The palm joins a small gripper to the wrist of a robot arm, which rolls it 90° each way. The datum is the roll axis at the palm's rear face, x toward the fingertips. The wrist's servo horn, 22 x 8 mm with a round middle of 11 mm, enters 2 mm and has M3 threads 7 mm to either side; a third M3 screw, on the roll axis, holds it on the servo's output. A mini servo hangs below, its output upright at (38, 18) mm; its 13 mm boss points up, and its flange screws lie 12.5 mm ahead of and 27.5 mm behind the output. It turns one crank; the other turns at (38, -18), and two links at (60, 5) and (60, -5). Cranks run above the palm and links below, on 4 mm shoulder screws with M3 threads. A 150 g sample is held 127 mm out, and gripping loads each pivot with up to 20 N. The servo's lead needs an anchor. Two are made a year.

Cranks above and links below call for one flat plate between them. I make it 4 mm thick and 60 mm wide, 3.5 mm above the roll axis, with a 5.5 mm thick flange across its rear for the horn. PA12 printed from powder gives the two at right angles in one piece.

Sample and gripper bend the plate by about 0.22 N m next to the flange. There it is about 47 mm wide, but the flange holds only 36 mm of it, so the stress is 220/96 = 2.3 MPa. Skirts 2 mm thick stiffen both sides and reach down to 12 mm below the axis.

The horn sinks 2 mm into the flange with 0.15 mm of play all round, so its countersunk screws pass the torque, and its arms catch it if they slip. Two blocks under the plate meet the servo's flange, and a 14 mm hole clears its boss.

The three pivot holes are reamed to 3 mm after printing, because their play shows at the fingertips. At 20 N each bears only 20/(3 x 4) = 1.7 MPa. Under one skirt a small bridge takes the tie for the servo's lead.

The model, in OpenSCAD:

```openscad
// Palm.

$fn = 96;
eps = 0.01;

LINK = 125;
RUN = 0.25;
HORN_PLAY = 0.15;
PILOT = 2.3;
CLEAR = 3.3;
LEAD_PITCH = 2.7;
TIE_W = 2.5;
// the leads are tied to a saddle where a service loop begins
SADDLE_L = 9;
SADDLE_H = 3.6;
SADDLE_BAR = 2;
SADDLE_ROOT = 4;
HORN_HUB = 9;
HORN_SINK = 2;
// the palm is screwed to its horn's arms with ISO 10642 M3 screws
HORN_ARM = 8;
HORN_WALL = 3.5;
COUNTERSINK = 6.72;

// A hobby servo: the origin is on its output axis, under the flange; the body runs to -x.
MINI_ABOVE = 7;
MINI_FLANGE = 2;
MINI_BOLTS = [[12.5, 0], [-27.5, 0]];
MINI_HORN = 22;  // length of its double-arm horn
MINI_HORN_TAP = 7;  // the horn's two M3 holes, from the axis

GRIP_MODULE = 1.5;
GRIP_TEETH = 24;
CRANK_AT = [38, GRIP_MODULE * GRIP_TEETH / 2];
LINK_AT = [60, 5];
PALM_Z = 3.5;
PALM_T = 4;
PALM_W = 60;
GRIP_SEAT = PALM_Z - MINI_ABOVE - RUN;
PIVOT_SEAT = 3;
PALM_PIVOTS = [[CRANK_AT.x, -CRANK_AT.y], [LINK_AT.x, LINK_AT.y], [LINK_AT.x, -LINK_AT.y]];
SKIRT_FOOT = -12;

module block(x0, x1, y0, y1, z0, z1, radius = 0) {
    translate([x0, y0, z0])
        linear_extrude(z1 - z0)
            offset(r = radius)
                translate([radius, radius])
                    square([x1 - x0 - 2 * radius, y1 - y0 - 2 * radius]);
}

module rod(d, z0, z1, spots = [[0, 0]]) {
    for (p = spots)
        translate([p.x, p.y, z0])
            cylinder(d = d, h = z1 - z0);
}

module horn_outline(play = 0) {
    width = HORN_ARM + 2 * play;
    circle(r = HORN_HUB / 2 + 1 + play);
    hull()
        for (side = [-1, 1])
            translate([side * (MINI_HORN + 2 * play - width) / 2, 0])
                circle(d = width);
}

// Where a horn sinks into the face z = face, and the holes for its screws, with room above their heads.
module horn_recess(face, room = 1) {
    top = face + HORN_SINK + HORN_WALL;
    head = COUNTERSINK / 2;
    bore = CLEAR / 2;
    translate([0, 0, face - eps])
        linear_extrude(HORN_SINK + eps)
            horn_outline(HORN_PLAY);
    rod(CLEAR, face, top + eps);
    for (side = [-1, 1])
        translate([side * MINI_HORN_TAP, 0, 0])
            rotate_extrude()
                polygon([
                    [0, face], [bore, face], [bore, top - head + bore], [head, top],
                    [head + RUN, top], [head + RUN, top + room], [0, top + room]
                ]);
}

// A bridge on the face z = 0: the leads lie on it along x, and their tie passes under it.
module saddle(leads) {
    half = leads * LEAD_PITCH / 2;
    tunnel = TIE_W / 2 + RUN;
    difference() {
        block(-SADDLE_L / 2, SADDLE_L / 2, -half, half, -SADDLE_ROOT, SADDLE_H, 0.5);
        block(-tunnel, tunnel, -half - eps, half + eps, 0, SADDLE_H - SADDLE_BAR);
    }
}

module plan() {
    half = [[2, 17], [9, PALM_W / 2], [50, PALM_W / 2], [LINK_AT.x + 5, 10]];
    // the corners beside the horn stay sharp
    hull() {
        offset(r = 5)
            offset(delta = -5)
                polygon(concat(
                    [for (p = half) [p.x, -p.y]],
                    [for (i = [len(half) - 1 : -1 : 0]) half[i]]
                ));
        polygon([[half[0].x, -half[0].y], [5, 0], half[0]]);
    }
}

difference() {
    union() {
        translate([0, 0, PALM_Z])
            linear_extrude(PALM_T)
                plan();
        rotate([90, 0, 90])
            linear_extrude(HORN_SINK + HORN_WALL)
                offset(r = 9)
                    square([36 - 2 * 9, 30 - 2 * 9], center = true);
        for (side = [-1, 1])  // skirts
            translate([0, side * (PALM_W / 2 - 1) + 1, 0])
                rotate([90, 0, 0])
                    linear_extrude(2)
                        polygon([
                            [14, PALM_Z + eps], [14, SKIRT_FOOT], [34, SKIRT_FOOT],
                            [47, PALM_Z - 3], [47, PALM_Z + eps]
                        ]);
        // under the skirt beside the servo, for its lead
        translate([17, PALM_W / 2 + 2, SKIRT_FOOT])
            rotate([180, 0, 0])
                rotate([0, 0, -75])
                    saddle(1);
        for (p = MINI_BOLTS)
            block(CRANK_AT.x + p.x - 3.5, CRANK_AT.x + p.x + 3.5,
                  CRANK_AT.y - 5, CRANK_AT.y + 5,
                  GRIP_SEAT + MINI_FLANGE, PALM_Z + eps);
    }
    rod(PILOT, GRIP_SEAT, PALM_Z + PALM_T - 1.2, [for (p = MINI_BOLTS) CRANK_AT + p]);
    rod(14, PALM_Z - eps, LINK, [CRANK_AT]);
    rod(PIVOT_SEAT, PALM_Z - eps, LINK, PALM_PIVOTS);
    rotate([90, 0, 90])
        horn_recess(0);
}
```
